Inside a drone's round body, a removable battery tray rests on a ledge at the left and another at the right. Each ledge stands on three brackets, 1.5 mm thick, at 0 and ±60 degrees from its own middle, whose tabs come up between 126 and 136 mm from the aircraft's centre. The tray is held by M3 studs at 131 mm radius, ±30 degrees. A plug plate at the nose needs one more stud on each side, 65 degrees from the ledge's middle toward the nose. In a hard landing, allow 350 N from the packs over both ledges. The ledges go in through a hatch of 144 mm radius, and 240 are needed a year.

Three supports and a few studs on one circle suggest a flat arc. It is routed from 2 mm phenolic laminate, 121 to 141 mm in radius, so it passes the hatch with 3 mm to spare and leaves about 8 mm of sheet on each side of a stud's hole. Over the brackets the load goes straight down; what the spans between them bear in a hard landing is still to be tested.

The arc spans 68 degrees each way, just past the last stud, with 5 mm of material beyond that hole. Three radial slots, 1.8 mm wide, take the brackets' tabs and their adhesive.

The nose stud lies at +65 degrees on one side of the aircraft and at -65 on the other. Drilling both holes in every ledge lets one part serve left and right; one hole stays empty. The studs are button screws bonded in from below through 3.4 mm holes, so the tray lifts off upward.

The model, in build123d:

```python
"""Ledge."""

import math
from build123d import *

CLEAR = {2.5: 2.9, 3: 3.4, 4: 4.5}  # clearance holes
THIN = 1.5
PLATE = 2
INSIDE_R = 2  # routed corners
TAB_R = (126, 136)
TAB_PLAY = 0.3
LEDGE_R = (121, 141)
LEDGE_SPAN = 68
STUD_R, TRAY_STUD_AT, PLATE_STUD_AT = 131, 30, 65  # the bearings repeat in each quarter


def polar(r, angle):
    return r * math.cos(math.radians(angle)), r * math.sin(math.radians(angle))


def drilled(places, d):
    """Round holes, to be taken out of a sketch."""
    with BuildSketch() as s:
        with Locations(*places):
            Circle(d / 2)
    return s.sketch


with BuildPart() as p:
    with BuildSketch() as s:
        Circle(LEDGE_R[1])
        Circle(LEDGE_R[0], mode=Mode.SUBTRACT)
        Polygon((0, 0), polar(4 * LEDGE_R[1], -LEDGE_SPAN), polar(4 * LEDGE_R[1], LEDGE_SPAN), align=None, mode=Mode.INTERSECT)
        fillet([v for v in s.vertices() if abs(v.Y) > 1], INSIDE_R)
        with PolarLocations(sum(TAB_R) / 2, 3, -60, 120, endpoint=True):
            SlotCenterToCenter(TAB_R[1] - TAB_R[0], THIN + TAB_PLAY, mode=Mode.SUBTRACT)
        add(drilled([polar(STUD_R, j * a) for a in (TRAY_STUD_AT, PLATE_STUD_AT) for j in (1, -1)], CLEAR[3]), mode=Mode.SUBTRACT)
    extrude(amount=PLATE)

result = p.part
```
